In a carrier's gearbox two gears, one for each track, turn on a single fixed pin. An iron pillar supports the pin at its middle, and this part lies between pin and pillar.

From the pillar's middle plane:
- pin: 19.99 mm, hardened, pushed in from the side at assembly;
- pillar: bore 25 mm, grey iron from 6.5 mm on one side to 6.5 mm on the other, with only 3 mm of wall in front of the bore;
- the gears' end faces: 8.5 mm to each side, turning at up to 410 rpm in oil. They may touch this part lightly but never the pillar.

It carries up to 15 kN across the pin. A hundred are needed a year.

The gears' faces may rub here and the pin bears here, so I turn and grind a sleeve from 42CrMo4. It is 16.6 mm long. It stands 1.8 mm proud of the pillar on each side, so the gears meet steel and not the cast face, and it leaves them 0.2 mm each way.

The bore is 20.01 mm. That is 0.02 mm over the pin, which must still slide through by hand.

A press fit outside would be usual, but it would stretch the 3 mm front wall. I make the outside 24.97 mm, a slip fit in the 25 mm bore, and set it with retaining compound. The load doesn't need a press fit: 15 kN over 25 × 13 mm is 46 MPa on the iron. The outer edges have 0.4 mm chamfers to lead the sleeve in.

CAD program (FreeCAD, mm):

```python
"""Centre seat. Set in the pillar with retaining compound, as a press fit would strain the pillar's thin front wall."""

import FreeCAD as App
import Part
from FreeCAD import Vector

BEARINGS = {"6204": (20, 47, 14), "6205": (25, 52, 15), "32009": (45, 75, 20), "32010": (50, 80, 20), "HK 2020": (20, 26, 20), "K 20x24x13": (20, 24, 13), "HK 1412": (14, 20, 12)}
PRESS = 0.03
PIN_D = BEARINGS["HK 2020"][0]
JOURNAL = 0.01
SEAT_D = 25
CENTRE_SEAT_Y = 8.3


def ring(inner_d, outer_d, z0, z1, edge=0):
    base = Vector(0, 0, z0)
    body = Part.makeCylinder(outer_d / 2, z1 - z0, base)
    if edge:
        body = body.makeChamfer(edge, [e for e in body.Edges if isinstance(e.Curve, Part.Circle)])
    return body.cut(Part.makeCylinder(inner_d / 2, z1 - z0, base))


seat = ring(PIN_D + JOURNAL, SEAT_D - PRESS, -CENTRE_SEAT_Y, CENTRE_SEAT_Y, 0.4)

result = seat
Part.show(result)
```
